Design the moving table of a rack-driven axis that carries a customer's 150 kg load on brackets. With x across towards the rack, y along the travel and z up from the table's underside, it sits on four runner blocks 42 mm wide at (±58, ±73), each with M5 threads 7 deep on 32 x 32, their seals ending at y ±106.5. A plate 172 x 119.92 x 12 mm lies on it at z 11, slides from 8 mm away from the rack to 1 mm towards it, and is held by M5 screws at (±74, ±44); below it hangs a gearbox nose of 76 mm diameter, which an M6 x 30 screw from the left must push at z 5.5 against 695 N. Thrust is 1,800 N along y, buffers of 16 mm strike the ends at x ±61, z 0, and a sensor flag needs two M3 threads on the left side at y ±10, z 5.5. Yearly need: 300.

The sliding plate settles the section. I mill a 120 mm recess, 14 deep, across a 225 x 186 x 25 mm plate of 6061-T6, so its walls take the thrust and 11 mm of floor remains. The block screws seat at 5.5 mm, and their 5 mm heads end 0.5 below that floor, so the plate slides over the inner ones. Their counterbores nick the recess walls.

An 82 mm wide opening, lengthened by 9 mm, leaves 3 mm round the nose at both ends of the adjustment. The jack screw gets 20 mm of thread next to it. Two holes in the underside take 5 mm dowels that bear on the right blocks' outer sides; they square the table and carry the 695 N.

At 225 mm long, the plate stands 6 mm beyond the seals, so the buffers hit it first. Eight M8 threads, 16 deep, in two rows 178 mm apart take the customer's brackets.

CAD program (CadQuery, mm):

```python
"""Carriage plate."""

import math
import cadquery as cq

PITCH = {3: 0.5, 4: 0.7, 5: 0.8, 6: 1, 8: 1.25}  # ISO metric coarse
TAP_DRILL = {3: 2.5, 4: 3.3, 5: 4.2, 6: 5, 8: 6.8}
CLEARANCE = {3: 3.4, 4: 4.5, 5: 5.5, 6: 6.6, 8: 9}
DRILL_POINT = 140
TAP_RUN_OUT = 3  # pitches of drilled hole under a blind thread
REAM_STOCK, REAM_RUN_OUT = 0.2, 1
LEAD_IN = 0.5
TIGHT = -0.02
RAIL_GAUGE = 116
BLOCK_W = 42
BLOCK_HOLES = (32, 32)
BLOCK_SPACING = 146  # the end seals lie 6 behind the carriage's ends, out of the buffers' reach
CARRIAGE_L, CARRIAGE_W, CARRIAGE_T = 225, 186, 25
RECESS_W, RECESS_DEPTH = 120, 14
BLOCK_SCREW_HEAD, BLOCK_SCREW_SEAT = 9, 5.5
BLOCK_POINTS = [(sx * RAIL_GAUGE / 2, sy * BLOCK_SPACING / 2) for sy in (1, -1) for sx in (-1, 1)]
BLOCK_SCREW_POINTS = [(x + sx * BLOCK_HOLES[0] / 2, y + sy * BLOCK_HOLES[1] / 2) for x, y in BLOCK_POINTS for sy in (1, -1) for sx in (-1, 1)]
DOWEL_D = 5
DATUM_DEPTH = 12
DATUM_POINTS = [((RAIL_GAUGE + BLOCK_W + DOWEL_D) / 2, y) for x, y in BLOCK_POINTS if x > 0]  # two dowels against the right blocks square the carriage and take the teeth's separating force
LOAD_ROW_Y, LOAD_THREAD_L = (BLOCK_SPACING + BLOCK_HOLES[1]) / 2, 16
LOAD_POINTS = [(x, side * LOAD_ROW_Y) for side in (-1, 1) for x in (-84, -55, 55, 84)]
LOCK_POINTS = [(sx * 74, sy * 44) for sy in (-1, 1) for sx in (-1, 1)]
DRAW_BACK, PUSH_IN = 8, 1  # how far the drive can be set away from and towards the rack
OPENING_W = 82
JACK_THREAD_L = 20
JACK_Z = (CARRIAGE_T - RECESS_DEPTH) / 2
JACK_REACH = CARRIAGE_W / 2 - DRAW_BACK - OPENING_W / 2  # from the carriage's side to the opening
FLAG_SCREW_YS, FLAG_SCREW_Z, FLAG_THREAD_L = (-10, 10), JACK_Z, 9
UP = (True, True, False)


def point_length(d):
    return d / 2 / math.tan(math.radians(DRILL_POINT / 2))


def stepped_hole(d, depth, drill, drill_depth, lead=0):
    """A blind hole down from z = 0: d to its depth, then the drill's own size and point."""
    mouth = [(d + 2 * lead, 0), (d, -lead)] if lead else [(d, 0)]
    corners = [(0, 0), *mouth, (d, -depth), (drill, -depth), (drill, -drill_depth), (0, -drill_depth - point_length(drill))]
    return (
        cq.Workplane("XZ")
        .polyline([(diameter / 2, z) for diameter, z in corners])
        .close()
        .revolve(360, (0, 0), (0, 1))
        .val()
    )


def tapped_hole(m, depth):
    return stepped_hole(m, depth, TAP_DRILL[m], depth + TAP_RUN_OUT * PITCH[m])


def dowel_hole(d, pin_depth, fit):
    return stepped_hole(d + fit, pin_depth + REAM_RUN_OUT, d - REAM_STOCK, pin_depth + 2 * REAM_RUN_OUT, LEAD_IN)


load_hole = tapped_hole(8, LOAD_THREAD_L)
flag_hole = tapped_hole(3, FLAG_THREAD_L)
datum_hole = dowel_hole(DOWEL_D, DATUM_DEPTH, TIGHT)

top = cq.Workplane("XY", origin=(0, 0, CARRIAGE_T))
side = cq.Workplane(cq.Plane((-CARRIAGE_W / 2, 0, JACK_Z), (0, 1, 0), (-1, 0, 0)))
bottom = cq.Workplane(cq.Plane((0, 0, 0), (1, 0, 0), (0, 0, -1)))

# guides the adjusting plate across the rack
recess = cq.Workplane("XY", origin=(0, 0, CARRIAGE_T - RECESS_DEPTH)).box(CARRIAGE_W, RECESS_W, RECESS_DEPTH, centered=UP)

plate = (
    cq.Workplane("XY")
    .box(CARRIAGE_W, CARRIAGE_L, CARRIAGE_T, centered=UP)
    .cut(recess)
    # the gearbox's nose passes here
    .pushPoints([((PUSH_IN - DRAW_BACK) / 2, 0)])
    .slot2D(PUSH_IN + DRAW_BACK + OPENING_W, OPENING_W)
    .cutThruAll()
    .faces("|Z")
    .faces(">Z[-2]")
    .edges("not(<X or >X or <Y or >Y)")
    .chamfer(LEAD_IN)
)
plate = (
    plate.copyWorkplane(top)
    # the inner counterbores nick the recess's walls
    .pushPoints(BLOCK_SCREW_POINTS)
    .cboreHole(CLEARANCE[5], BLOCK_SCREW_HEAD, CARRIAGE_T - BLOCK_SCREW_SEAT)
    .pushPoints(LOAD_POINTS)
    .cutEach(lambda loc: load_hole.moved(loc), True)
    # M5
    .pushPoints(LOCK_POINTS)
    .hole(5)
)
plate = (
    plate.copyWorkplane(side)
    .pushPoints([(y, JACK_Z - FLAG_SCREW_Z) for y in FLAG_SCREW_YS])
    .cutEach(lambda loc: flag_hole.moved(loc), True)
    # M6 next to the opening, clearance before it
    .pushPoints([(0, 0)])
    .cboreHole(6, CLEARANCE[6], JACK_REACH - JACK_THREAD_L, CARRIAGE_W / 2)
)
plate = (
    plate.copyWorkplane(bottom)
    .pushPoints([(x, -y) for x, y in DATUM_POINTS])
    .cutEach(lambda loc: datum_hole.moved(loc), True)
)

result = plate
```
